One piece should carry 27 mA from the side of a button cell to a switch pin, in a toy that shakes at 130 Hz and sells 300,000 a year. It sits in an ABS slot 2.55 mm wide, 0.25 mm thick and 3.5 mm deep, with a 1.7 mm wide opening toward the cell. From the middle of the slot's back at its top edge, x toward the cell and z up, the cell's axis stands at x 7.65, y 1.45; its can has a radius of 5.8 mm, spans z -3.5 to 1.5 and is pushed in from below. The pin, 0.6 by 0.4 mm, stands upright at x -3, y -1.05 and ends at z 3.2.

The gap to the can is only about 1.9 mm, too short for a straight leaf with useful travel. I fold the leaf into a hairpin: it leaves the plate's foot, turns under and rises 3.4 mm toward the can. Because it leans in as it rises, it is also a ramp for a cell coming from below.

It is stamped from 0.12 mm spring steel and nickel plated. I estimate 0.65 N at 0.75 mm of preload. Over a 3.8 mm lever and a section 1.3 mm wide that is about 790 MPa, too much for brass. Bends have an inside radius of four thicknesses, to suit hard strip.

The program draws the leaf free, which is the shape that the tooling has to give it. Stamped to fit the gap it would only touch the can, with no preload and no force. So the leaf leans 12.7° further than it does against the can, and its foremost point stands 2.65 mm from the slot's back instead of 1.9 mm.

Barbs, 3 mm across, bite into the slot's sides. A 3.4 mm wide flag stops on the top edge and takes the press tool. From it a tab reaches over to the pin with a 0.8 mm eye for solder, well away from the spring.

The part in FreeCAD (millimetres):

```python
"""Positive contact, drawn free. The can pushes its leaf back by 0.75 mm."""

import math
import FreeCAD as App
import Part
from FreeCAD import Vector

SWITCH_X, SWITCH_PLAY = 19.85, 0.15
SWITCH_W = 3.7
PIN_PITCH = 2.5
CELL_X = 30.5
CELL_D = 11.6
WALL = 1
BULKHEAD_X = SWITCH_X + SWITCH_W / 2 + SWITCH_PLAY  # front of the wall between switch and contacts
PLUS_T, BEND_RATIO, CORNER_R = 0.12, 4, 0.15  # a bend's inside radius is BEND_RATIO thicknesses
CONTACT_X = BULKHEAD_X + WALL
PLATE_W, PLATE_H, PLATE_LEAD_IN = 2.5, 2.5, 0.25
BARB_W, BARB_Z, BARB_L, BARB_BACK = 3, -1.2, 0.9, 0.15  # each barb bites 0.2 into the slot's side
FLAG_W, FLAG_H, LEAF_W, TAB_W = 3.4, 1, 1.3, 1.3
TAB_Y = (FLAG_W - TAB_W) / 2  # from a contact's middle
PLUS_Y = TAB_Y - PIN_PITCH
PLUS_POST, PLUS_LEAF, PLUS_LEAN, PLUS_TIP, PLUS_FLARE = 0.25, 3.3, 9, 0.5, 40  # leaf and lean as the can holds them
PLUS_FREE = 12.7  # degrees that the free leaf leans further: 0.75 mm of preload
PLUS_EYE_D, PLUS_EYE_Z = 0.8, 2.4  # drops over the switch's outer pin
PLUS_R = (BEND_RATIO + 0.5) * PLUS_T  # of the bends' middle line


def sin(angle):
    return math.sin(math.radians(angle))


def cos(angle):
    return math.cos(math.radians(angle))


PLUS_GAP = CELL_X - math.sqrt((CELL_D / 2) ** 2 - (PLUS_Y + LEAF_W / 2) ** 2) - CONTACT_X
PLUS_CROWN = PLUS_GAP - PLUS_T - 2 * PLUS_R - PLUS_LEAF * sin(PLUS_LEAN)
# Free, the second bend is more open, and the leaf takes up the strip that this saves
PLUS_RUN = ((PLUS_POST, 90), (PLUS_CROWN, 90 - PLUS_LEAN - PLUS_FREE), (PLUS_LEAF + PLUS_R * math.radians(PLUS_FREE), PLUS_FLARE), (PLUS_TIP, 0))
PLUS_TAB = ((PLUS_EYE_Z - FLAG_H - PLUS_R, -90), (CONTACT_X + PLUS_T / 2 - PLUS_R - SWITCH_X + TAB_W / 2, 0))


def normal(heading):
    """The direction to the left of a heading in the XZ plane."""
    return Vector(-sin(heading), 0, cos(heading))


def finger(run, strip, z, wide, eye_d=0):
    """A leaf or tab that leaves the flag's top, or the plate's foot if z is negative. A tab has an eye at its end."""
    way = math.copysign(1, z)
    sides = (-strip / 2, strip / 2)
    at, heading = Vector(strip / 2, 0, z), 90 * way
    edges = [Part.makeLine(*[at + normal(heading) * side for side in sides])]
    for length, bend in run:
        end = at + Vector(cos(heading), 0, sin(heading)) * length
        for side in sides:
            offset = normal(heading) * side
            edges.append(Part.makeLine(at + offset, end + offset))
        at = end
        if bend:
            turn = -way * bend
            radius = math.copysign((BEND_RATIO + 0.5) * strip, turn)
            centre = at + normal(heading) * radius
            for side in sides:
                points = [centre + normal(heading + turn * part) * (side - radius) for part in (0, 0.5, 1)]
                edges.append(Part.Arc(*points).toShape())
            heading += turn
            at = centre - normal(heading) * radius
    edges.append(Part.makeLine(*[at + normal(heading) * side for side in sides]))

    profile = Part.Face(Part.Wire(Part.sortEdges(edges)[0]))
    limb = profile.translated(Vector(0, -wide / 2, 0)).extrude(Vector(0, wide, 0))
    # The two short edges at the free end
    corners = [e for e in limb.Edges if abs((e.CenterOfMass - at).Length - wide / 2) < 1e-5]
    limb = limb.makeFillet(CORNER_R, corners)
    if eye_d:
        along = Vector(cos(heading), 0, sin(heading))
        eye = at - along * (wide / 2)
        limb = limb.cut(Part.makeCylinder(eye_d / 2, 2 * strip, eye - normal(heading) * strip, normal(heading)))
    return limb


def plate_edge():
    """One edge of a contact's plate and flag, from the foot: lead-in, barb, stop, press face."""
    y = PLATE_W / 2
    return [(y - PLATE_LEAD_IN, -PLATE_H), (y, PLATE_LEAD_IN - PLATE_H), (y, BARB_Z - BARB_L), (BARB_W / 2, BARB_Z), (y, BARB_Z + BARB_BACK), (y, 0), (FLAG_W / 2, 0), (FLAG_W / 2, FLAG_H)]


strip = PLUS_T
leaf_y = 0
leaf = finger(PLUS_RUN, PLUS_T, -PLATE_H, LEAF_W)
tab_y = -TAB_Y
tab = finger(PLUS_TAB, PLUS_T, FLAG_H, TAB_W, PLUS_EYE_D)

outline = plate_edge() + [(-y, z) for y, z in reversed(plate_edge())]
points = [Vector(0, y, z) for y, z in outline]
part = Part.Face(Part.makePolygon(points + points[:1])).extrude(Vector(strip, 0, 0))
limbs = [limb.translated(Vector(0, y, 0)) for y, limb in ((leaf_y, leaf), (tab_y, tab))]
part = part.multiFuse(limbs).removeSplitter()

# The inside corner between the tab and the flag's top
root = Vector(strip / 2, tab_y + TAB_W / 2, FLAG_H)
roots = [e for e in part.Edges if (e.CenterOfMass - root).Length < 0.01]
result = part.makeFillet(CORNER_R, roots)
Part.show(result)
```
